In a clutch master cylinder, this seal rides on the piston and holds 40 bar of glycol brake fluid ahead of it in a honed 19.05 mm bore, over a 30 mm stroke and from -40 to 100 °C, with peaks of 120 °C. It sits on an 11.9 mm hub, in a space 6.3 mm long between a loose steel washer (12 mm bore, 18 mm outside) behind and a 17.5 mm collar in front. When the piston springs back, fluid arriving round the washer from behind must get past the seal. Each stroke takes its front edge across a 0.7 mm hole in the bore. Yearly need: 50,000.

Sealing one way and yielding the other calls for a lip that points forward. Pressure in the V behind the lips spreads them onto bore and hub; fluid from behind folds the outer lip inward.

The material is EPDM, which stands glycol fluid, compression moulded and parted at the front face, clear of the sealing bands.

The lip is 19.8 mm across when free, 0.75 mm over the bore, so it seals before pressure builds. The 11.5 mm hole stretches onto the 11.9 mm hub. The heel is 3 mm thick and 18.6 mm across, so it clears the bore until pressure spreads it. Six tapering notches in the heel's edge, 0.7 mm deep at the back, lead returning fluid from the washer's rim to the lip. At 6 mm long, the cup has 0.3 mm of end play and isn't pinched.

The part in FreeCAD (millimetres):

```python
"""Primary cup."""

import math

import FreeCAD as App
import Part
from FreeCAD import Vector

CUP_L, CUP_BORE, HEEL_D, HEEL_L, LIP_D, HEEL_NOTCHES = 6, 11.5, 18.6, 3, 19.8, 6


def circles_at(shape, z):
    return [e for e in shape.Edges if isinstance(e.Curve, Part.Circle) and abs(e.Curve.Center.z - z) < 0.01]


def make_secondary_cup():
    """Lip seal, drawn free: pressure in its V spreads the lips onto bore and piston."""
    bore, heel, lip = CUP_BORE / 2, HEEL_D / 2, LIP_D / 2
    profile = [(bore, 0), (heel, 0), (heel, HEEL_L - 1), (lip, CUP_L - 0.3), (lip, CUP_L), (lip - 1.2, CUP_L),
               (heel - 1.3, HEEL_L), (bore + 1.4, HEEL_L), (bore + 1, CUP_L), (bore, CUP_L), (bore, 0)]
    face = Part.Face(Part.makePolygon([Vector(x, 0, z) for x, z in profile]))
    body = face.revolve(Vector(0, 0, 0), Vector(0, 0, 1), 360)
    # Round the heel's corners and the bottom of the V
    body = body.makeFillet(0.3, circles_at(body, 0))
    return body.makeFillet(0.4, circles_at(body, HEEL_L))


# Notches in the heel pass the fluid that comes round the washer on to the lip
notches = []
for i in range(HEEL_NOTCHES):
    angle = 2 * math.pi * i / HEEL_NOTCHES
    r = HEEL_D / 2 + 0.5
    notches.append(Part.makeCone(1.2, 0.6, HEEL_L, Vector(r * math.cos(angle), r * math.sin(angle), 0)))

result = make_secondary_cup().cut(notches)
Part.show(result)
```
